- Holds the upper end of a heated bimetal strip in an overload relay and feeds it up to 2.5 A. Three per relay, 600,000 a year.
- Datum (x, y, z in mm): middle of the strip at its root; y rearward, z up.
- Strip: 8 wide (y ±4), 0.9 thick (x ±0.45). It hangs 34 below the root and offers 4.5 above it for joining.
- Supply pin: copper, 1.8 round, axis at x 0.45, z 3; it starts at y 8.7 and runs rearward.
- Housing: a slot 0.94 thick about x −0.95, from y 8.7 to 14, going 9 down from z −1.5. It is open below.
- Room above: up to z 5.5.
- Load: a slide may press the strip sideways with 2.6 N, 33 below the root.
- After mounting, the cold tip must be set sideways to a gauge with a hand tool, and must stay there.

The bracket has to be stiff in service, yet bend once on purpose when the tip is set. It is stamped flat from 1 mm stainless steel 430, which can be spot-welded to the strip and needs no plating.

- **One flat face:** strip and pin both lie against the face at x −0.45, so the blank needs no bends.
- **Neck:** between strip and housing the 4.5 mm arm narrows to 3.5 mm over a length of 2 mm. The twist gathers there; 1° moves the tip about 0.6 mm.
- **Strength:** 2.6 N on a 35 mm lever is 91 N mm. In the neck that gives 91/(0.27 × 3.5 × 1²) = 96 MPa of shear, below yield, so the setting stays.
- **Tab:** the arm runs 3 mm past the strip's front edge, to give the setting tool a grip.
- **Tang:** 5.3 mm wide and 10 mm long, pressed 9 mm deep into the slot. Barbs 0.15 mm high on its edges keep it from working out.

The model, in CadQuery:

```python
"""Bracket. Holds the strip's root and feeds it from the pin; twisted at its tab, the neck sets the cold tip to a gauge"""

import cadquery as cq

TOOTH = 0.15  # barbs on what is pressed into plastic
SIDES = (-1, 1)
LOAD_Z = 28.5
SEAT_H = 3
DECK_Y = 41
DECK_Z = LOAD_Z + SEAT_H
POLE_Y = 33.5
ROOT_Z = 36
BIMETAL_T = 0.9
BIMETAL_W = 8
LAP = 4.5
BRACKET_T, BRACKET_L, TANG_Y, TANG_L = 1, 15, (8.7, 14), 9
SETTING_TAB, SETTING_NECK = 3, (2, 3.5)

seat, step, face = DECK_Z + SEAT_H - ROOT_Z, DECK_Y - POLE_Y, -BIMETAL_T / 2 - BRACKET_T
tab, foot, (long, high) = -BIMETAL_W / 2 - SETTING_TAB, seat - TANG_L - 1, SETTING_NECK

bracket = (
    cq.Workplane("YZ", origin=(face, 0, 0))
    .polyline([
        (tab, 0), (step, 0), (step, seat), (TANG_Y[0], seat), (TANG_Y[0], foot), (TANG_Y[1], foot), (TANG_Y[1], seat), (BRACKET_L, seat),
        (BRACKET_L, LAP), (step, LAP), (step, high), (step - long, high), (step - long, LAP), (tab, LAP)])
    .close()
    .extrude(BRACKET_T)
    .edges("|X")
    .filter(lambda e: abs(e.Center().z - seat) > 0.1)
    .fillet(0.4)
)

# A barb on each of two opposite edges.
at = seat - 2
for edge, side in zip(TANG_Y, SIDES):
    barb = (
        cq.Workplane("YZ", origin=(face, 0, 0))
        .polyline([(edge, at - 0.7), (edge + side * TOOTH, at + 0.3), (edge, at + 0.5)])
        .close()
        .extrude(BRACKET_T)
    )
    bracket = bracket.union(barb)

result = bracket
```
